Heights are from the output flange of a worm reducer.
- Job: carries the spindle of a welding turntable, so that the reducer's shaft has only torque to pass.
- Reducer: flange 87 mm across, spigot 60 mm and 2.5 mm high, four M6 threads on a 75 mm circle.
- Bearings: two taper rollers, 30 x 55 x 17, back to back. The outer rings are 13 mm wide, with their backs at 25.5 and 35.5 mm. Between them turns a 42 mm shim.
- Seal: 45 x 55 x 7, running on a hub that sits on the upper bearing at 52.5 mm.
- Room: screw heads turn outside 34 mm radius from 55.5 mm up, and a ring turns at 61.5 mm.
- Load: 2.3 kN down, or 205 N m of bending at the flange.
- Spatter and dust; 600 a year.

Both outer rings need one true axis and a firm back. A shoulder between them, 10 mm long and bored to 48 mm, gives each ring a 3.5 mm lip and clears the shim by 3 mm all round. The upper seat runs on to the top at 60.5 mm, so the seal presses into the same bore as the bearing.

The turning screw heads limit the outside to 68 mm. At 64 mm it clears them by 2 mm and keeps a 4.5 mm wall. Bending gives about 193 N m / 11,700 mm³ = 16 MPa there, so S235 will do.

The foot is an 88 x 10 mm flange with a 60 mm register, 3.5 mm deep, so that it seats on the flange and not on the spigot. All of it is round, so it is turned from bar: the nose first, then the flange and register in soft jaws. The four screw holes are drilled.

CAD program (CadQuery, mm):

```python
"""Spindle housing. z = 0 seats on the reducer's output flange."""

import cadquery as cq

CLEAR = {3: 3.4, 4: 4.5, 5: 5.5, 6: 6.6, 8: 9, 10: 11}  # ISO 273 medium
EDGE = 0.5  # chamfer of turned edges, and lead-in of fits
PRESS = 0.04  # interference of a pressed seat
OUT_FACE = 36.5
OUT_SPIGOT_D = 60
OUT_PCD = 75
SEAL_W = 7
TAPER_OD = 55
TAPER_T = 17
HOUSING_D, HOUSING_FLANGE_D, HOUSING_FLANGE_T, HOUSING_SHOULDER_D, HOUSING_REGISTER_L = 64, 88, 10, 48, 3.5
CUP_SEAT_D = TAPER_OD - PRESS
SPACER_L = 4.5
SHIM = (30.1, 42, 1)
LOWER_CONE = 45
LOWER_CUP = LOWER_CONE + TAPER_T
UPPER_CUP = LOWER_CUP + 2 * SPACER_L + SHIM[2]
HUB_Z = UPPER_CUP + TAPER_T
HOUSING_TOP = HUB_Z + 1 + SEAL_W

top, lower, upper = HOUSING_TOP - OUT_FACE, LOWER_CUP - OUT_FACE, UPPER_CUP - OUT_FACE
flange_r, body_r, shoulder_r = HOUSING_FLANGE_D / 2, HOUSING_D / 2, HOUSING_SHOULDER_D / 2
spigot_r, seat_r = OUT_SPIGOT_D / 2, CUP_SEAT_D / 2

# Half section as (radius, z)
profile = [
    # flange and body
    (spigot_r + EDGE, 0),
    (flange_r - EDGE, 0),
    (flange_r, EDGE),
    (flange_r, HOUSING_FLANGE_T - EDGE),
    (flange_r - EDGE, HOUSING_FLANGE_T),
    (body_r, HOUSING_FLANGE_T),
    (body_r, top - EDGE),
    (body_r - EDGE, top),
    # upper cup seat, shoulder, lower cup seat
    (seat_r + EDGE, top),
    (seat_r, top - EDGE),
    (seat_r, upper),
    (shoulder_r, upper),
    (shoulder_r, lower),
    (seat_r, lower),
    (seat_r, HOUSING_REGISTER_L + EDGE),
    (seat_r + EDGE, HOUSING_REGISTER_L),
    # register on the output spigot
    (spigot_r, HOUSING_REGISTER_L),
    (spigot_r, EDGE),
]

housing = cq.Workplane("XZ").polyline(profile).close().revolve(360, (0, 0, 0), (0, 1, 0))

# Flange screw holes
housing = (
    housing.copyWorkplane(cq.Workplane("XY"))
    .polarArray(OUT_PCD / 2, 45, 360, 4)
    .circle(CLEAR[6] / 2)
    .cutBlind(HOUSING_FLANGE_T)
)

result = housing
```
